Inside a robot's forearm, this hollow shaft carries the drive for the wrist's tilt from a belt pulley at the rear to a bevel gear at the front, turning at up to 4,500 rpm with about 2 N m. From the wrist centre, the gear (20 mm bore with a flat) ends at 35 mm, a ball bearing of 20 mm bore lies at 36 to 48, shaft seals for 22 mm run at 49, 209 and 234, needle bearings without inner rings run at 224 to 234 (22 mm) and 776 to 792 (20 mm), and the pulley (20 mm bore with a flat) sits at 794 to 807. A 10 mm steel shaft turns inside on ball bearings of 15 mm outside diameter that must slide in from the rear, a surrounding tube leaves 24 mm, oil is present at the front, where a 10 x 15 x 3 mm shaft seal pressed into this shaft's bore at 25.5 to 28.5 mm keeps it out, and 1,000 are needed a year.

Needles and seal lips run straight on this shaft, so its surface must be hard and ground. I make it of C45 tube, induction harden it from just before the first seal to the rear end, and grind it all over. The bore is honed to 15.04 mm, so the inner shaft's bearings slide in.

The tube is 22 mm along its length, 1 mm clear of the tube round it. Both ends are turned down to 20.008 mm. The front shoulder, at 48.5 mm, locates the ball bearing through a shim ring of 20 x 28 x 0.5 mm. Alone it would hardly do so: less its 0.3 mm chamfer, its face ends at 21.4 mm, and the rounded corner of the bearing's inner ring reaches 21.2 to 22 mm. The ring stays 0.5 mm clear of the seal. Neither ring nor bearing can pass that seal, so the tube goes into the bearing's housing from the front, rear end first, with both already on it. The rear step ends 1.5 mm before the needle bearing, so the parts can shift endways. All three seals for 22 mm go on over this step, and a 0.3 mm chamfer on its 1 mm of height could cut or turn their lips. So the step is a 20° lead from 22 down to 20 mm, 2.7 mm long, at 771.8 to 774.5 mm, clear of the needle bearing.

Whirl decides more than torque. Over the 555 mm between the needle bearings, with the inner shaft's mass added, the first whirl is near 9,000 rpm, twice the running speed.

Gear and pulley are driven by flats 1 mm deep, 11 and 13 mm long. The pulley stops against the end of its flat.

CAD program (CadQuery, mm):

```python
"""Pitch tube."""

import cadquery as cq

SLIP = 0.04
K5 = 0.008
FLAT = 1  # depth of a shaft's driving flat
SMALL_MITRE_BACK = 17
DRIVING_MITRE_BACK = 35  # on the pitch tube; it houses the ball bearing that takes the centre shaft's thrust
SHIM = 1
NOSE_BEARING = (SMALL_MITRE_BACK + SHIM, SMALL_MITRE_BACK + SHIM + 6)
PULLEY_W = 13
PULLEY4_X = 779
PULLEY5_X = 794
FLOAT = 1.5
SHAFT_LEAD = 0.3
STOP_RING = 0.5  # shim ring 20 x 28 between the front shoulder and the ball bearing, whose rounded corner the shoulder alone would meet
SEAL_LEAD = 2.7  # length of the rear step's 20 degree lead, over which the seals' lips go on
SEALED_NEEDLE_W = 16
ROLL_END, PITCH_END, PITCH_NOSE, NECK_BEARING = PULLEY4_X + PULLEY_W, PULLEY5_X + PULLEY_W, NOSE_BEARING[1] + 0.5, DRIVING_MITRE_BACK + SHIM

front_step = NECK_BEARING + 12 + STOP_RING
rear_step = ROLL_END - SEALED_NEEDLE_W - FLOAT
seat_r, body_r, bore_r = (20 + K5) / 2, 22 / 2, (15 + SLIP) / 2

profile = [
    (bore_r + SHAFT_LEAD, PITCH_NOSE),
    (seat_r - SHAFT_LEAD, PITCH_NOSE),
    (seat_r, PITCH_NOSE + SHAFT_LEAD),
    (seat_r, front_step),
    (body_r - SHAFT_LEAD, front_step),
    (body_r, front_step + SHAFT_LEAD),
    (body_r, rear_step - SEAL_LEAD),  # the seals' lead in place of the rear step's chamfer
    (seat_r, rear_step),
    (seat_r, PITCH_END - SHAFT_LEAD),
    (seat_r - SHAFT_LEAD, PITCH_END),
    (bore_r + SHAFT_LEAD, PITCH_END),
    (bore_r, PITCH_END - SHAFT_LEAD),
    (bore_r, PITCH_NOSE + SHAFT_LEAD),
]
shaft = cq.Workplane("XZ").polyline(profile).close().revolve(360, (0, 0), (0, 1))

# a driving flat at each end; a pulley stops against the step where its flat ends
for z in (PITCH_NOSE + 11 - 15, PITCH_END - PULLEY_W + 15):
    flat = cq.Workplane("XY").box(2, 40, 30, centered=(False, True, True))
    shaft = shaft.cut(flat.translate((20 / 2 - FLAT, 0, z)))

result = shaft
```
